Near the slow end of a robot servo's gears, this wheel receives a small pinion's torque and hands it to a larger pinion on its own axis.

- Mating pinion: hardened steel, 10 teeth, module 0.3, 20°, shifted +0.4, 9 mm between axes.
- Carried pinion: hardened steel, 14 teeth, module 0.5, shifted +0.4, with teeth turned down to 7.5 mm where the wheel sits.
- Stall torque: 0.70 N·m for 2 s; a third of it for long periods, at up to 154 rpm.
- Room: 2.8 mm along the axis. A 6.4 mm shaft stands 11 mm away.
- Greased.
- 30,000 a year.

The spacing gives 2 × 9 / 0.3 - 10 = 50 teeth. With a shift of -0.4 the tips reach 7.65 mm, which clears the neighbouring shaft by 0.15 mm.

At stall the teeth carry 0.70 N·m / 7.5 mm = 93 N. Against so small a pinion that is about 1,860 MPa of flank pressure, far beyond brass. The wheel is 16MnCr5, case-hardened after hobbing, and 2.4 mm thick, most of the height available.

It is flat, so it can be blanked, and the toothed hole is broached while the steel is soft. The pinion's teeth fill that hole and carry the torque by form.

A press fit would put lasting hoop tension into a hard, brittle case. The hole is therefore 0.04 mm larger than the pinion's tips and slightly free on the flanks. The wheel slides on and is bonded.

A hole that followed the pinion's roots too would have no play there: both parts would measure 6.15 mm, and the least error would make them bind. The hole's inner diameter is therefore 6.6 mm, clear of the round roots. The flanks start at 6.58 mm, so they still carry the torque, at about 15 MPa.

The part in CadQuery (millimetres):

```python
"""Third wheel."""

from math import acos, cos, pi, radians, sin, tan
import cadquery as cq

THIRD_WHEEL = (0.3, 50, 0.05)
THIRD_PINION = (0.5, 14, 0)
PRESSURE_ANGLE, SHIFT, ADDENDUM = 20, 0.4, 0.9  # pinions +SHIFT, wheels -SHIFT; short teeth keep a land of 0.4 modules
STUB_ADDENDUM, EDGE_BREAK = 0.1, 0.1  # stub teeth that key a pinion in its wheel
BONDED_FIT = (-0.04, -0.02)  # play on the pinion's tips and flanks, which retaining compound fills
HOLE_INNER_D = 6.6  # of the toothed hole, clear of the pinion's round roots
THIRD_WHEEL_W = 2.4


def tip_d(gear, shift):
    return gear[0] * (gear[1] + 2 * ADDENDUM + 2 * shift)


def root_d(gear, shift):
    return gear[0] * (gear[1] - 2.5 + 2 * shift)


def stub_d(pinion):
    return pinion[0] * (pinion[1] + 2 * SHIFT + 2 * STUB_ADDENDUM)


def polar(r, angle):
    return r * cos(angle), r * sin(angle)


def tooth_outline(gear, shift):
    """Involute teeth with round roots; one tooth points along +x."""
    module, teeth, thinning = gear
    alpha, pitch = radians(PRESSURE_ANGLE), 2 * pi / teeth
    base_r, tip_r, root_r = module * teeth / 2 * cos(alpha), tip_d(gear, shift) / 2, root_d(gear, shift) / 2
    foot_r = max(base_r, root_r + 0.25 * module)

    def half_angle(r):
        roll = acos(base_r / r)
        return (pi / 2 + 2 * shift * tan(alpha) - thinning / module) / teeth + tan(alpha) - alpha - tan(roll) + roll

    middle_r = 0.55 * foot_r + 0.45 * tip_r
    foot, middle, tip = half_angle(foot_r), half_angle(middle_r), half_angle(tip_r)
    outline = cq.Workplane("XY").moveTo(*polar(foot_r, -foot))
    for k in range(teeth):
        a = k * pitch
        outline = (
            outline
            .threePointArc(polar(middle_r, a - middle), polar(tip_r, a - tip))
            .threePointArc(polar(tip_r, a), polar(tip_r, a + tip))
            .threePointArc(polar(middle_r, a + middle), polar(foot_r, a + foot))
            .threePointArc(polar(root_r, a + pitch / 2), polar(foot_r, a + pitch - foot))
        )
    return outline.close()


def stub_hole(pinion, press, width):
    """The toothed hole of a wheel, which fits the stub of its pinion."""
    (module, teeth, thinning), (on_tips, on_flanks) = pinion, press
    flanks = tooth_outline((module, teeth, thinning + on_flanks), SHIFT).extrude(width)
    tips = cq.Workplane("XY").circle((stub_d(pinion) - on_tips) / 2).extrude(width)
    inner = cq.Workplane("XY").circle(HOLE_INNER_D / 2).extrude(width)
    return flanks.intersect(tips).union(inner)


def mouth_d(pinion):
    """The countersink that leads a stub into its wheel."""
    return stub_d(pinion) + 2 * EDGE_BREAK


wheel = THIRD_WHEEL
width = THIRD_WHEEL_W
pinion = THIRD_PINION
press = BONDED_FIT

foot_d = root_d(pinion, SHIFT) - 2 * EDGE_BREAK
result = (
    tooth_outline(wheel, -SHIFT)
    .extrude(width)
    .cut(stub_hole(pinion, press, width))
    .faces(">Z")
    .workplane(origin=(0, 0, width))
    .cskHole(foot_d, mouth_d(pinion), 90)
)
```
